The air of a twin-piston actuator has to change sides at its rear end, and this part carries it across at up to 0.6 MPa while closing the 70 x 40 mm body. Seen from outside, across from the centre and up from the base, air arriving at -27.5, 31.5 must leave at 17, 12, and air arriving at 27.5, 31.5 must leave at -17, 25, all through holes in a flat plate of 65.9 x 35.1 x 4 mm that lies between this part and the body and is held by an M3 x 6 screw at 0, 18.5, entering 4.6 mm. The body has M5 threads at ±27.5, 5.7 and ±12, 34.3, round 4 mm switches slide in at ±32.5, 11.5 and 25.5, a rubber bead 1 mm wide and 1.5 high seals the channels, and the yearly need is 12,000.

Crossing air lines could be drilled and plugged, but at this volume a die forms them free, so the cover is cast in A380 with open channels that the plate closes. One channel crosses at 12 mm and the other at 25 mm above the base, so they never meet. Each is 2.4 mm wide and 3.5 deep.

The 4 mm plate lies in a recess 3.8 mm deep. The rim round it stays 0.2 mm off the body, so the four screws clamp the plate and its seals, not the rim. Under the screw heads 2.5 mm of metal remains, backed by the plate on either side.

The seal's groove is 1.15 mm deep, which squeezes the bead by 23%. Further pockets even out the walls. The cover is 39.2 mm high, 0.4 back from the body's base and top, and 4.8 mm notches pass the switches.

CAD program (CadQuery, mm):

```python
"""Rear cover."""

import math
import cadquery as cq

WIDTH = 70
HEIGHT = 40
BORE_Z = 18.5
PASSAGE_Y = 27.5
PASSAGE_Z = 31.5
GROOVE_Y = 32.5
GROOVE_ZS = (11.5, 25.5)
COVER_T, COVER_EDGE, COVER_DRAFT, CORE_DRAFT = 12, 0.4, 1, 3
COVER_BACK = 0.4  # from the body's base and top, which are mounting faces: a cover floats 0.15 on its screws
COVER_H = HEIGHT - 2 * COVER_BACK
NOTCH_W = 4.8  # lets a switch through to its groove wherever the cover sits
COVER_HOLE_D = 5.3  # ISO 273 fine
SCREW_INSET, LOW_SCREW_Y, HIGH_SCREW_Y = 5.7, 27.5, 12
HEAD_SEAT_D, HEAD_SEAT, HEAD_SEAT_EDGE = 9, 5.5, 0.3
REAR_CORED = 8.5
POCKET_R, CAST_FILLET = 1.2, 0.5
REAR_POCKETS = [(0, 5, 40, 4), (0, 33.3, 10, 6.4), (-28.6, 17, 4.4, 5.6), (28.6, 17, 4.4, 5.6), (-9, 18.5, 10, 3), (9.5, 18.5, 11, 3)]  # x, y, width, height
RIM = 1.8
INNER_T = 4
RIM_GAP = 0.2  # the rim stays off the body, so that the screws clamp the inner plate
INNER_SCREW = 3
INNER_THREAD_DEPTH = 5
CHANNEL_W, CHANNEL_DEPTH, CHANNEL_OFF, CHANNEL_END = 2.4, 3.5, 6.5, 17  # the two crossing channels
BEAD_GROOVE_W = 1.6
BEAD_GROOVE = 1.15
LOOP_R = 3
COARSE = {3: 0.5, 5: 0.8, 6: 1, 8: 1.25, 10: 1.5}  # ISO 261
TAP_LEAD = 1.5  # pitches that a bottoming tap goes past the full thread; all thread depths above are of full thread
RUN_OUT = 1.6  # pitches of drilled hole under the tap
MOUTH = 0.2  # chamfer at the mouth of a tapped or reamed hole


def tap_depth(d, depth):
    return depth + TAP_LEAD * COARSE[d]


def drill_depth(d, depth):
    return tap_depth(d, depth) + RUN_OUT * COARSE[d]


def both_sides(*points):
    return [(side * x, y) for x, y in points for side in (1, -1)]


GROOVES = both_sides(*((GROOVE_Y, z) for z in GROOVE_ZS))
COVER_SCREWS = both_sides((LOW_SCREW_Y, SCREW_INSET), (HIGH_SCREW_Y, HEIGHT - SCREW_INSET))
ORIFICES = [(CHANNEL_END, BORE_Z - CHANNEL_OFF), (-CHANNEL_END, BORE_Z + CHANNEL_OFF)]


def run(a, b, width, z=INNER_T):
    """Draws a round-ended strip from a to b, at height z."""
    middle = ((a[0] + b[0]) / 2, (a[1] + b[1]) / 2, z)
    angle = math.degrees(math.atan2(b[1] - a[1], b[0] - a[0]))
    return cq.Workplane("XY", origin=middle).slot2D(math.dist(a, b) + width, width, angle)


def rounded(x, y, width, height, radius, z):
    """Draws a rectangle with rounded corners, centred on x, y at height z."""
    outline = cq.Sketch().rect(width, height).vertices().fillet(radius)
    return cq.Workplane("XY", origin=(x, y, z)).placeSketch(outline)


def cored(outline, depth):
    """The outline drawn upwards through depth, narrowing by the draft angle, with a filleted floor."""
    return outline.extrude(depth, taper=CORE_DRAFT).faces(">Z").edges().fillet(CAST_FILLET)


def leg(side, z):
    """The point at that height on a slanted channel, which runs from an air passage down to the lower channel."""
    low = BORE_Z - CHANNEL_OFF
    return side * (CHANNEL_END + (PASSAGE_Y - CHANNEL_END) * (z - low) / (PASSAGE_Z - low)), z


def passage_band(width):
    """A loop round each crossing channel, and one round the inner plate's screw between them."""
    low, high, outer, inner = BORE_Z - CHANNEL_OFF, BORE_Z + CHANNEL_OFF, 2 * LOOP_R + width, 2 * LOOP_R - width

    def strip(a, b, across):
        return run(a, b, across).extrude(BEAD_GROOVE)

    def between_legs(top):
        corners = [leg(-1, low), leg(1, low), leg(1, top), leg(-1, top)]
        return cq.Workplane("XY", origin=(0, 0, INNER_T)).polyline(corners).close().extrude(BEAD_GROOVE)

    def level(y, across):
        return cq.Workplane("XY", origin=(0, y, INNER_T)).rect(WIDTH, across).extrude(BEAD_GROOVE)

    rooms = (
        strip(leg(1, low), leg(1, PASSAGE_Z), inner)
        .union(between_legs(high + inner / 2))
        .cut(strip(leg(-1, low), leg(-1, PASSAGE_Z), outer))
        .cut(level(low, outer))
        .cut(level(high - LOOP_R, width))
        .union(strip(leg(-1, low), leg(-1, PASSAGE_Z), inner))
        .union(strip(leg(-1, low), leg(1, low), inner))
    )
    band = between_legs(high + outer / 2).union(strip(leg(-1, low), leg(1, low), outer))
    for side in (1, -1):
        band = band.union(strip(leg(side, low), leg(side, PASSAGE_Z), outer))
    return band.cut(rooms)


def cover_blank():
    """The drafted slab, with the switch notches running through it."""
    blank = (
        cq.Workplane("XY", origin=(0, HEIGHT / 2, 0))
        .rect(WIDTH, COVER_H)
        .extrude(COVER_T, taper=COVER_DRAFT)
        .edges("not <Z")
        .chamfer(COVER_EDGE)
    )
    width = NOTCH_W + 2 * COVER_T * math.tan(math.radians(COVER_DRAFT))
    for x, y in GROOVES:
        notch = run((x, y), (math.copysign(WIDTH / 2 + width, x), y), width, COVER_T)
        blank = blank.cut(notch.extrude(-COVER_T, taper=COVER_DRAFT))
    return blank


def rear_cover_hollows():
    hollows = rounded(0, HEIGHT / 2, WIDTH - 2 * RIM, COVER_H - 2 * RIM, 2, 0).extrude(INNER_T, taper=CORE_DRAFT)
    hollows = hollows.union(passage_band(BEAD_GROOVE_W))
    for side, orifice in zip((-1, 1), ORIFICES):
        corner = leg(side, orifice[1])
        for end in (leg(side, PASSAGE_Z), orifice):
            hollows = hollows.union(cored(run(corner, end, CHANNEL_W), CHANNEL_DEPTH))
    for x, y, width, height in REAR_POCKETS:
        hollows = hollows.union(cored(rounded(x, y, width, height, POCKET_R, INNER_T), REAR_CORED - INNER_T))
    return hollows


cover = (
    cover_blank()
    .cut(rear_cover_hollows())
    .cut(cq.Workplane("XY").box(2 * WIDTH, 4 * HEIGHT, 2 * RIM_GAP))
)

# screw holes, from the outside
cover = (
    cover.copyWorkplane(cq.Workplane("XY", origin=(0, 0, COVER_T)))
    .pushPoints(COVER_SCREWS)
    .cskHole(HEAD_SEAT_D, HEAD_SEAT_D + 2 * HEAD_SEAT_EDGE, 90, HEAD_SEAT)
    .pushPoints(COVER_SCREWS)
    .hole(COVER_HOLE_D)
)

# blind thread for the inner plate's screw, from the inside
under_side = cq.Plane(origin=(0, BORE_Z, INNER_T), xDir=(1, 0, 0), normal=(0, 0, -1))
cover = (
    cover.copyWorkplane(cq.Workplane(under_side))
    .pushPoints([(0, 0)])
    .cskHole(INNER_SCREW, INNER_SCREW + 2 * MOUTH, 90, tap_depth(INNER_SCREW, INNER_THREAD_DEPTH))
    .pushPoints([(0, 0)])
    .hole(INNER_SCREW - COARSE[INNER_SCREW], drill_depth(INNER_SCREW, INNER_THREAD_DEPTH))
)

result = cover
```
